Heights are from the rim of the microscope's viewing tube.

- Job: seat a microscope eyepiece in its tube, bound the image and carry the lens cell.
- Tube: 23.2 mm (ISO 10937), clear 30 mm down; the body rests on its rim.
- Image plane at -10, bounded by a sharp 20 mm circle. Above it the light widens by 0.18 mm in diameter per mm.
- Lens cell, from above: 35 mm collar stopping at +24.7; below the collar a 31.92 mm sleeve 15.5 long, then male M31 x 0.75 from 17 to 21 down.
- Reticle holder, from below: 21.42 mm pilot from -10 to -19.5, male M22 x 0.5 at -21 to -24. It presses up on the image plane with 17 N, outside the 20 mm circle.
- 100 N sideways at +33.5.
- No reflections inside; wiped with ethanol.
- At most 25 g.
- 10,000 a year.

The body must be light, black and true between tube, image plane and cell. I turn it from aluminium 6061-T6 tube and black anodise it: about 17 g, where brass would be 53 g.

The barrel is turned to 23.175 mm, which anodising brings to the middle of h8. Barrel, shoulder and field stop are cut in one chucking, so the stop's flat underside lies true at 10 mm below the shoulder. The stop is a 20 mm edge with a 0.2 mm land. Above it the bore opens to 22 mm at the shoulder, where the light is 21.8 mm wide.

That leaves a 0.59 mm wall. The 100 N push gives 100 x 33.5 / 230 mm³ = 15 MPa there, and roughly 8.4 N/mm x 4.2 mm x 6 / 1.7² = 73 MPa in the 1.7 mm floor above, both low for this alloy.

On top, a 32 mm bore 17 mm deep comes before the M31 thread, so the sleeve is guided before the thread bites. Below the stop, a 21.5 mm bore centres the holder, and 5.5 mm of M22 thread at the mouth holds it.

The part in OpenSCAD (millimetres):

```openscad
// Body. z = 0 is the barrel's end; the viewing tube's rim is at z = 25.

$fn = 96;

EDGE = 0.3;  // broken edges
LEAD_IN = 0.5;
VIEWING_TUBE = 23.2;  // ISO 10937
BARREL_D = VIEWING_TUBE - 0.025;  // in the middle of h8 once anodised
BARREL_L = 25;
BODY_D = 35;
BODY_L = 24.7;
SEAM_CHAMFER = 0.6;
GUIDE_D = 32;  // bore that centres the cell
GUIDE_L = 17;
CELL_THREAD = 31;
CELL_PITCH = 0.75;
CELL_RELIEF = 2 * CELL_PITCH;
UNDERCUT = 0.2;  // of the inside thread reliefs, on the diameter
FLOOR_DEPTH = 23;
BARREL_BORE = 21.5;  // below the field stop: centres and holds the reticle holder
BARREL_THREAD_L = 5.5;
FIELD_D = 20;  // the field number
IMAGE_DEPTH = 10;  // image plane below the shoulder, ISO 9345
STOP_LAND = 0.2;
STOP_BEVEL = 0.5;
THROAT_D = 22;  // the bore at the shoulder, wider than the field's outermost bundle
FLARE_D = 23;  // the same at the floor
HOLDER_THREAD = 22;
STOP_Z = BARREL_L - IMAGE_DEPTH;
SEAM_Z = BARREL_L + BODY_L;
FLOOR_Z = SEAM_Z - FLOOR_DEPTH;
FUNNEL = [
    [FLARE_D, FLOOR_Z],
    [THROAT_D, BARREL_L],
    [FIELD_D + 2 * STOP_BEVEL, STOP_Z + STOP_LAND + STOP_BEVEL],
    [FIELD_D, STOP_Z + STOP_LAND]
];

// Outside, from the barrel's end up to the seam: [diameter, z]
OUTSIDE = [
    [BARREL_D - 2 * EDGE, 0],
    [BARREL_D, LEAD_IN],
    [BARREL_D, BARREL_L],
    [BODY_D - 2 * EDGE, BARREL_L],
    [BODY_D, BARREL_L + EDGE],
    [BODY_D, SEAM_Z - SEAM_CHAMFER],
    [BODY_D - 2 * SEAM_CHAMFER, SEAM_Z]
];

// Seat of the cell, from the seam down to the floor
CELL_SEAT = [
    [GUIDE_D + 2 * EDGE, SEAM_Z],
    [GUIDE_D, SEAM_Z - EDGE],
    [GUIDE_D, SEAM_Z - GUIDE_L],
    [CELL_THREAD, SEAM_Z - GUIDE_L],
    [CELL_THREAD, FLOOR_Z + CELL_RELIEF],
    [CELL_THREAD + UNDERCUT, FLOOR_Z + CELL_RELIEF],
    [CELL_THREAD + UNDERCUT, FLOOR_Z]
];

// Field stop and the bore below it, down to the barrel's end
BARREL_INSIDE = [
    [FIELD_D, STOP_Z],
    [BARREL_BORE, STOP_Z],
    [BARREL_BORE, BARREL_THREAD_L],
    [HOLDER_THREAD, BARREL_THREAD_L],
    [HOLDER_THREAD, 0]
];

module body() {
    rotate_extrude()
        polygon([
            for (p = concat(OUTSIDE, CELL_SEAT, FUNNEL, BARREL_INSIDE))
                [p[0] / 2, p[1]]
        ]);
}

body();
```
